- Job: hold a small worm and its wheel in mesh, for the two thumb joints of a prosthetic hand. The parts round it are printed and cannot set the mesh.
- Datum: worm axis is z, its middle z 0; the wheel lies toward -y.
- Worm bearings: 9 × 3 mm from z -7.1, and 11 × 3 mm from z 5.6. A ring nut, M12 × 0.5 and 2.2 mm thick, presses on the larger one and takes out the end play.
- Worm: 10.8 mm across its thread, which is 7.6 long; it goes in from the nut's end.
- Wheel: 18 mm across, 6 wide, centre distance 12.6 mm. Its hub is 11.7 mm long and turns on a 4 mm pin along x.
- Held by an M2 screw from one side in one joint, and from both sides in the other, at y 4.8, z 1.6.
- Room: x ±7.45, y -17.3 to 7, z -8.2 to 11. In the joint with two screws, the thumb's soft rubber cover runs close over the small end's corner on the +y side.
- A motor shaft enters from either end.
- Load: 212 N along the worm when the wheel slips, with the same force back on the pin.
- 400 a year.

The mesh depends on two bearing seats and one pin hole, so all three belong in one piece of metal. I mill it from 7075-T6 plate in four set-ups.

Both bearing seats are bored from the nut's end in one go, which keeps them in line. Only the small end has a shoulder, an 8 mm opening behind the 9 mm seat. The nut pushes the large bearing, the worm and the small bearing against it, so the thrust closes inside the frame.

Two tongues reach to the wheel's pin. They stand 11.8 mm apart and are 1.5 mm thick, which uses the width left beside the hub. Each takes 106 N at about 6 mm from its root; over 1.5 × 9² / 6 = 20 mm³ that is some 31 MPa. The pin's hole is reamed while the tongues are still one solid block, so it runs true through both.

A stepped window between them lets the wheel reach the worm, and a bevel takes off the outer corner at the small end.

The model, in CadQuery:

```python
"""Gear frame."""

import cadquery as cq

PIVOT_D = 4
MODULE = 0.8
WHEEL_TEETH = 20
WORM_D = 9.2
WHEEL_R = MODULE * WHEEL_TEETH / 2
CENTRES = WHEEL_R + WORM_D / 2
BEARINGS = {"Small": (9, -7.1), "Large": (11, 5.6)}
BEARING_W = 3
WORM_Z = (BEARINGS["Small"][1], BEARINGS["Large"][1] + BEARING_W)
NUT_THREAD = (12, 0.5)
NUT_T = 2.2
NUT_TAPPED = 8.2
NUT_BORED = 7.4
FRAME_W, FRAME_H, FRAME_Z, FRAME_NOSE, FRAME_LIP = 7.4, 6.8, (-8, WORM_Z[1] + NUT_T), 5.4, 8  # half width and height; the small end's half height, and its opening
FRAME_BEVEL, FRAME_EDGE, FRAME_FORK, TONGUE_R, TONGUE_ROOT = (1.5, 5), 1.5, 5.9, 4.5, 3.3  # the bevel and its broken edges spare the cover
WINDOW_Y, WINDOW_Z, WINDOW_CORNER, FRAME_SCREW_AT, FRAME_SCREW = -4, (-6.3, 7.6), 2.1, (4.8, 1.6), (2, 5, 4.5)  # the screw: y, z; diameter, length, head


def frame_side():
    """The gear frame's side view (y, z): the worm's housing, and the tongue that reaches to the wheel's axis."""
    (z0, z1), h, r, (dy, dz) = FRAME_Z, FRAME_H, TONGUE_R, FRAME_BEVEL
    return (
        cq.Workplane("YZ")
        .moveTo(-CENTRES, -r)
        .lineTo(-FRAME_NOSE - TONGUE_ROOT, -r)
        .tangentArcPoint((-FRAME_NOSE, -r - TONGUE_ROOT), relative=False)
        .lineTo(-FRAME_NOSE, z0)
        .lineTo(h - dy, z0)
        .lineTo(h, z0 + dz)
        .lineTo(h, z1)
        .lineTo(-h, z1)
        .lineTo(-h, r + TONGUE_ROOT)
        .tangentArcPoint((-h - TONGUE_ROOT, r), relative=False)
        .lineTo(-CENTRES, r)
        .threePointArc((-CENTRES - r, 0), (-CENTRES, -r))
        .close()
    )


(small, small_z), (large, _), (thread, pitch), top = *BEARINGS.values(), NUT_THREAD, FRAME_Z[1]
frame = frame_side().extrude(FRAME_W, both=True)

# The window between the tongues steps down to the worm
for y, (z0, z1) in ((-FRAME_H, (-20, 20)), (-FRAME_NOSE, (-20, WINDOW_Z[1])), (WINDOW_Y, WINDOW_Z)):
    window = (
        cq.Workplane("XY", origin=(0, -20, z0))
        .box(2 * FRAME_FORK, y + 20, z1 - z0, centered=(True, False, False))
        .edges("|Y")
        .fillet(WINDOW_CORNER)
    )
    frame = frame.cut(window)

for d, z in ((FRAME_LIP, FRAME_Z[0]), (small, small_z), (large, small_z + BEARING_W), (thread - pitch, NUT_BORED), (thread, NUT_TAPPED)):
    frame = frame.cut(cq.Workplane("XY", origin=(0, 0, z)).circle(d / 2).extrude(top - z))

for at, d in (((-CENTRES, 0), PIVOT_D), (FRAME_SCREW_AT, FRAME_SCREW[0])):
    frame = frame.cut(cq.Workplane("YZ").center(*at).circle(d / 2).extrude(FRAME_W, both=True))

bevel = cq.Plane(origin=(0, FRAME_H - FRAME_BEVEL[0], FRAME_Z[0]), xDir=(1, 0, 0), normal=(0, *FRAME_BEVEL))
for s in (1, -1):
    edge = (
        cq.Workplane(bevel)
        .polyline([(s * (FRAME_W - FRAME_EDGE), 0), (s * FRAME_W, 0), (s * FRAME_W, -FRAME_EDGE)])
        .close()
        .extrude(12, both=True)
    )
    frame = frame.cut(edge)

result = frame
```
